The vertical ball screw of a filling robot turns in a pair of angular-contact bearings, pushed up into a block from below. Something must hold their outer rings against the shoulder above.

Datum: the screw's axis and the lower face of the outer ring. The ring is 22 mm across; the inner ring, 12.5 mm across, turns and must stay free. Round the bearing the block is relieved 0.3 mm above the ring's face, for 16 mm left and right, 19 mm back, and forward out through its front edge. It has M3 threads 10.5 mm left and right by 12.5 mm front and back. A sensor's foot begins 15.2 mm to the left, and the block's front edge is 18 mm forward. Below, 20 mm is free.

The worst downward pull is the motor's full force, 254 N. Light oil, indoors. 100 a year.

A flat plate under the ring is enough, since the 0.3 mm relief makes it bear on the ring and not on the block. I cut it by laser from 3 mm stainless 304 and tumble it; it needs no coating that could flake into a bearing.

The plate is 30 x 35 mm. Its half-width of 15 mm clears the sensor's foot by 0.2 mm, and its front stays 0.5 mm inside the block. An 18.5 mm hole clears the inner ring and leaves a band 1.75 mm wide on the outer one.

Four 3.4 mm holes take M3 screws. At 254 N the plate bends across its narrowest section, 11.5 mm of metal beside the hole. Half the pull acts about 6 mm inside the screw line, giving 760 N mm on 17.25 mm³, or 44 MPa. That is well within the steel's strength.

The screws' own pull bends the plate more, since nothing backs it at the 0.3 mm gap. At a usual 1 N m each M3 screw would pull about 1700 N, and the plate would yield. So tighten them evenly to 0.1 N m only, with threadlocker. Each then pulls about 167 N. The four together give 670 N, which holds the rings up against the 254 N. Two of them, 6 mm out, give 2000 N mm, or 116 MPa, where 304 yields at about 210 MPa.

CAD program (build123d, mm):

```python
"""Bearing retainer."""

import math
from functools import cache
from build123d import *

HEAD_X = -25
SCREW_Y = -58
THRUST_Z = 544
RETAINER_T = 3
PITCH = {3: 0.5, 4: 0.7, 5: 0.8, 6: 1.0}
CLEARANCE = {3: 3.4, 4: 4.5, 5: 5.5, 6: 6.6}
COUNTERBORE = {3: 6.2, 4: 7.8, 5: 9.5, 6: 11}
RUN_OUT = {3: 1, 4: 1.5, 5: 1.6, 6: 2}
HEAD = {"ISO4762": {3: (5.5, 3, 2.5), 4: (7, 4, 3), 5: (8.5, 5, 4), 6: (10, 6, 5)},
        "ISO7380": {3: (5.7, 1.65, 2), 4: (7.6, 2.2, 2.5)},
        "ISO10642": {3: (6.72, 1.86, 2), 5: (11.2, 3.1, 3)}}
DRILL_POINT = 140
ORIGIN = Location()
CUT = Mode.SUBTRACT
WAY = {"+X": (1, 0, 0), "-X": (-1, 0, 0), "+Y": (0, 1, 0), "-Y": (0, -1, 0), "+Z": (0, 0, 1), "-Z": (0, 0, -1)}


def tan(degrees):
    return math.tan(math.radians(degrees))


def both(*values):
    return [sign * v for v in values for sign in (-1, 1)]


def grid(first, second):
    return [(a, b) for a in first for b in second]


def facing(way, point):
    """A place whose Z looks that way."""
    return Location(Plane(point, x_dir=(0, 1, 0) if way[1] == "X" else (1, 0, 0), z_dir=WAY[way]))


def on(way, level, points):
    """Places on the face that looks that way; points give the two other coordinates, in the order x, y, z."""
    k = "XYZ".index(way[1])
    return [facing(way, (*p[:k], level, *p[k:])) for p in points]


def rod(d, z0, z1, at=(ORIGIN,), mode=Mode.ADD):
    with Locations(*[place * Pos(0, 0, (z0 + z1) / 2) for place in at]):
        Cylinder(d / 2, abs(z1 - z0), mode=mode)


def prism(outline, z0, z1, at=(ORIGIN,), mode=Mode.ADD, taper=0):
    """An outline, extruded from z0 to z1 at each place."""
    faces = [place * Pos(0, 0, z0) * face for place in at for face in outline.faces()]
    extrude(faces, amount=z1 - z0, taper=taper, mode=mode)


def oblong(x0, x1, y0, y1, r=0):
    with BuildSketch() as s, Locations(((x0 + x1) / 2, (y0 + y1) / 2)):
        RectangleRounded(abs(x1 - x0), abs(y1 - y0), r) if r else Rectangle(abs(x1 - x0), abs(y1 - y0))
    return s.sketch


def centred(w, h, r=0):
    return oblong(-w / 2, w / 2, -h / 2, h / 2, r)


def hexagon(across_flats):
    with BuildSketch() as s:
        RegularPolygon(across_flats / 2, 6, major_radius=False)
    return s.sketch


def turned(profile, at=(ORIGIN,), mode=Mode.ADD):
    """A closed profile of (diameter, z) points, revolved about Z at each place."""
    solid = Solid.revolve(Face(Wire.make_polygon([(d / 2, 0, z) for d, z in profile])), 360, Axis.Z)
    with Locations(*at):
        add(solid, mode=mode)


def pointed(d, z, angle=DRILL_POINT):
    """The end of a drilled hole whose full diameter stops at z."""
    return [(d, z), (0, z - d / 2 / tan(angle / 2))]


def tapped(at, d, depth, through=False):
    core = d - PITCH[d]
    end = [(0, -depth)] if through else [(core, -depth), *pointed(core, -depth - RUN_OUT[d])]
    turned([(0, 0), (d, 0), (d, -depth), *end], at, CUT)


def within(frame, places):
    return [frame * place for place in places]


class Screws:
    """A set of like screws. Each seat lies under a head, Z out of the work; grip is what the screw passes before its thread bites."""

    def __init__(self, standard, d, length, grip, seats):
        self.standard, self.d, self.length, self.grip, self.seats = standard, d, length, grip, seats
        self.bought = f"{standard} M{d}x{length}"

    def __len__(self):
        return len(self.seats)

    def places(self, piece=ORIGIN, down=0):
        return [piece.inverse() * seat * Pos(0, 0, -down) for seat in self.seats]

    def clear(self, piece=ORIGIN, sunk=0, reach=None):
        """Clearance holes in the piece that stands at that place, counterbored if the heads are sunk."""
        d, head, deep = CLEARANCE[self.d], HEAD[self.standard][self.d][0], reach or self.grip
        if self.standard == "ISO10642":
            mouth = [(0, 0), (head, 0), (d, (d - head) / 2)]
        else:
            mouth = [(0, sunk), (COUNTERBORE[self.d], sunk), (COUNTERBORE[self.d], 0), (d, 0)] if sunk else [(0, 0), (d, 0)]
        turned([*mouth, (d, -deep), (0, -deep)], self.places(piece), CUT)

    def tap(self, piece=ORIGIN, through=0):
        tapped(self.places(piece, self.grip), self.d, through or self.length - self.grip + RUN_OUT[self.d], bool(through))

    def copies(self, *frames):
        return [frame * seat * make_screw(self.standard, self.d, self.length) for frame in frames or (ORIGIN,) for seat in self.seats]


HEAD_AT = Pos(HEAD_X, 0, 0)
THRUST_AT = HEAD_AT * Pos(0, SCREW_Y, THRUST_Z)
CAP, BUTTON, SUNK = "ISO4762", "ISO7380", "ISO10642"
RETAINER_SCREWS = Screws(CAP, 3, 10, RETAINER_T, within(THRUST_AT, on("-Z", -RETAINER_T, grid(both(10.5), both(12.5)))))


@cache
def make_bearing_retainer():
    """Holds the outer rings up against their shoulder."""
    with BuildPart() as p:
        prism(centred(30, 35, 3), -RETAINER_T, 0)
        rod(18.5, -RETAINER_T, 0, mode=CUT)
        RETAINER_SCREWS.clear(THRUST_AT)
    return p.part


@cache
def make_screw(standard, d, length):
    head, high, key = HEAD[standard][d]
    shank = [(0, -length), (0.77 * d, -length), (d, 0.12 * d - length)]
    top = {CAP: [(d, 0), (head, 0), (head, 0.9 * high), (0.9 * head, high), (0, high)],
           BUTTON: [(d, 0), (head, 0), (head, 0.15 * high), (0.85 * head, 0.6 * high), (0.55 * head, high), (0, high)],
           SUNK: [(d, -high), (head, 0), (0, 0)]}[standard]
    with BuildPart() as p:
        turned(shank + top)
        prism(hexagon(key), top[-1][1], top[-1][1] - 0.55 * high, mode=CUT)
    return p.part


result = make_bearing_retainer()
```
